- Carries a track sprocket and turns it from a gearbox inside the hull of a tracked robot.
- Positions along the axis, in mm outward from the vehicle's centreline:
  - gearbox hollow output, bore 25, keyway 8 wide: 50 to 142
  - two 6205 bearings (25 × 52 × 15): 154 to 169 and 208 to 223
  - loose spacer: 223 to 238
  - sprocket hub, free on a 25 mm bush: 238 to 282
  - drive cap, 12 thick, with a 19.1 square hole; it drives the hub by dogs and is held by an M10 bolt and washer.
- For towing, the cap is turned over. It must then be clamped to the shaft and leave the hub 0.5 of end play. One face of the cap has a recess, 32 across and 1 deep.
- Loads: 110 N m peak; 1,900 N sideways at 260; 90 rpm.
- Ten a year.

The sprocket overhangs the outer bearing's middle by 44.5 mm: 1,900 × 44.5 = 85 N m, 55 MPa in a 25 mm shaft. With the torque's 36 MPa of shear that makes 83 MPa. The square end sees about 80 MPa of shear. C45 carries both.

It is turned from bar, 238 long. A 31 mm collar between the bearings locates both inner rings. Their seats are ground to 25.01; the ends are 24.97, so gearbox and bush slide on. A 50 mm keyway, 4 deep, takes the peak torque at about 70 MPa on the key.

The 19 square starts at 282.5, half a millimetre outside the hub. In driving, the cap is clamped against the hub. Turned over, it seats on the square's shoulder and leaves the 0.5 free. The shaft ends at 293, short of the washer in both positions, so the bolt always clamps the cap.

The model, in OpenSCAD:

```openscad
// Drive shaft.

$fn = 96;
eps = 0.01;

TRACK_Y = 260;
HULL_IN = 140;
HULL_T = 3;
HULL_OUT = HULL_IN + HULL_T;
SPROCKET_HUB_W = 44;
SPROCKET_CAP_T = 12;
SQUARE = 19;
FREE_PLAY = 0.5;
CAP_RECESS = 1;
DRIVE_BEARING = [25, 52, 15];  // 6205
DRIVE_BEARING_YS = [154, 208];
SHAFT_Y0 = 55;
SHAFT_COLLAR_D = 31;
JOURNAL_D = 25.01;
CENTRE_D = 6;
SPROCKET_CAP_Y = TRACK_Y + SPROCKET_HUB_W / 2;
SHAFT_D = DRIVE_BEARING[0];
SQUARE_Y = SPROCKET_CAP_Y + FREE_PLAY;
SHAFT_Y1 = SPROCKET_CAP_Y + SPROCKET_CAP_T - CAP_RECESS;
SPACER_Y = DRIVE_BEARING_YS[1] + DRIVE_BEARING[2];
KEY_W = 8;
KEY_H = 7;
KEY_SHAFT = 4;
KEY_Y = 92;  // in the reducer
KEY_L = 50;

THREAD = 10;
THREAD_L = 26;
PITCH = 1.5;
END_CHAMFER = 1;
COLLAR_CHAMFER = 0.5;

// The half section of the shaft, as (radius, z) corners.
module drive_shaft_section() {
    r = JOURNAL_D / 2;
    collar = SHAFT_COLLAR_D / 2;
    start = DRIVE_BEARING_YS[0] + DRIVE_BEARING[2];
    end = DRIVE_BEARING_YS[1];
    slip = SHAFT_D / 2 - 0.015;  // worm wheel and bush slide on with 0.03 of play
    polygon([
        [0, SHAFT_Y0 + CENTRE_D / 2],
        [CENTRE_D / 2, SHAFT_Y0],
        [slip - END_CHAMFER, SHAFT_Y0],
        [slip, SHAFT_Y0 + END_CHAMFER],
        [slip, HULL_OUT],
        [r, HULL_OUT + 1],
        [r, start],
        [collar - COLLAR_CHAMFER, start],
        [collar, start + COLLAR_CHAMFER],
        [collar, end - COLLAR_CHAMFER],
        [collar - COLLAR_CHAMFER, end],
        [r, end],
        [r, SPACER_Y],
        [slip, SPACER_Y + 1],
        [slip, SHAFT_Y1 - END_CHAMFER],
        [slip - END_CHAMFER, SHAFT_Y1],
        [0, SHAFT_Y1]
    ]);
}

// A tapped hole that goes down from the origin; length is that of the thread.
module tapped(thread, length, pitch) {
    depth = length + ceil(3 * pitch);
    translate([0, 0, -depth])
        cylinder(d = thread - pitch, h = depth + eps);
    translate([0, 0, -length])
        cylinder(d = thread, h = length + eps);
}

module keyway() {
    translate([SHAFT_D / 2 - KEY_SHAFT, 0, KEY_Y])
        rotate([0, 90, 0])
            linear_extrude(KEY_H)
                hull()
                    for (side = [-1, 1])
                        translate([side * (KEY_L - KEY_W) / 2, 0])
                            circle(d = KEY_W);
}

module around_square() {
    translate([0, 0, SQUARE_Y])
        linear_extrude(SHAFT_Y1 - SQUARE_Y + eps)
            difference() {
                circle(SHAFT_D);
                square(SQUARE, center = true);
            }
}

module drive_shaft() {
    difference() {
        rotate_extrude() drive_shaft_section();
        keyway();
        around_square();
        translate([0, 0, SHAFT_Y1]) tapped(THREAD, THREAD_L, PITCH);
    }
}

drive_shaft();
```
